The housing of a robot's gripper has an opening at the back through which a fitter reaches the plugs inside. Close it with a part that comes off with a hand tool.

- Opening: 148 x 52 with 6 mm corners, in a flat aluminium sheet 4 mm thick.
- Four M4 threads in that sheet at ±81 and ±27 from the opening's middle.
- The screws are M4 x 8 with button heads. They must fill the sheet's thread and not stand out behind it.
- Splashes and dust; no load but a knock or a hand.
- It rides at the very end of the arm, so every gram counts against the payload.
- 1,500 a year.

A flat plate is all this needs: there is no load, and the opening lies in one plane. It is laser-cut with its holes in the same pass, so there is no second operation before painting.

At 176 x 68 it overlaps the opening by 14 mm at the ends and 8 mm above and below. The wider ends are there for the screws, whose 4.5 mm holes sit 7 mm in from the edge. Corners of 3 mm take off the points.

Thickness follows from the screw: 8 mm long, less 4 mm of lid, leaves exactly the 4 mm of thread in the sheet. Aluminium 6061 keeps it to about 0.13 kg (176 × 68 × 4 mm at 2.7 g/cm³), a third of the same plate in steel.

The model, in build123d:

```python
"""Service lid."""

import math
from build123d import *

def both_sides(points):
    """The points and their mirror images, in the order of an outline."""
    return [*points, *[(p[0], -p[1], *p[2:]) for p in reversed(points)]]


SHEET = 4
CLEARANCE = {3: 3.4, 4: 4.5, 5: 5.5, 6: 6.6, 8: 9, 10: 11, 12: 13.5, 16: 17.5, 20: 22}
LID = (176, 68)
LID_SCREWS = both_sides([(-81, 27), (81, 27)])
CUT = Mode.SUBTRACT


def point(axis, level, uv=(0, 0)):
    xyz = list(uv[:2])
    xyz.insert("XYZ".index(axis), level)
    return Vector(*xyz)


def facing(way, level, uv=(0, 0)):
    """A place whose z points that way, such as "-Y"."""
    return Location(Plane(point(way[1], level, uv), x_dir=point(way[1], 0, (1, 0)), z_dir=point(way[1], int(way[0] + "1"))))


def spots(way, level, points):
    return [facing(way, level, p) for p in points]


def outline(corners):
    """A face through corners (u, v) or (u, v, radius)."""
    runs = []
    for before, here, after in zip([corners[-1], *corners], corners, [*corners[1:], corners[0]]):
        p = Vector(here[:2])
        a, b = (Vector(before[:2]) - p).normalized(), (Vector(after[:2]) - p).normalized()
        r, half = (here[2] if len(here) > 2 else 0), math.radians(a.get_angle(b)) / 2
        runs.append([p + a * (r / math.tan(half)), p + (a + b).normalized() * (r / math.sin(half) - r), p + b * (r / math.tan(half))] if r else [p])
    edges = []
    for run, following in zip(runs, [*runs[1:], runs[0]]):
        edges += [Edge.make_three_point_arc(*run)] if len(run) > 1 else []
        edges += [Edge.make_line(run[-1], following[0])] if (run[-1] - following[0]).length > 1e-6 else []
    face = Face(Wire(edges))
    return face if face.normal_at().Z > 0 else outline(corners[::-1])


def oblong(u0, u1, v0, v1, r=0):
    return outline([(u0, v0, r), (u1, v0, r), (u1, v1, r), (u0, v1, r)])


def holes(places, profile):
    tool = Solid.revolve(Plane.XZ * outline(profile), 360, Axis.Z)
    add([at * tool for at in places], mode=CUT)


def drilled(places, d, depth):
    holes(places, [(0, 0), (d / 2, 0), (d / 2, -depth), (0, -depth)])


def flat_plate(sketch, t, *patterns):
    with BuildPart() as plate:
        extrude(sketch, t)
        for points, d in patterns:
            drilled(spots("+Z", t, points), d, t)
    return plate.part


def centred(size, r=3):
    return oblong(-size[0] / 2, size[0] / 2, -size[1] / 2, size[1] / 2, r)


result = flat_plate(centred(LID), SHEET, (LID_SCREWS, CLEARANCE[4]))
```
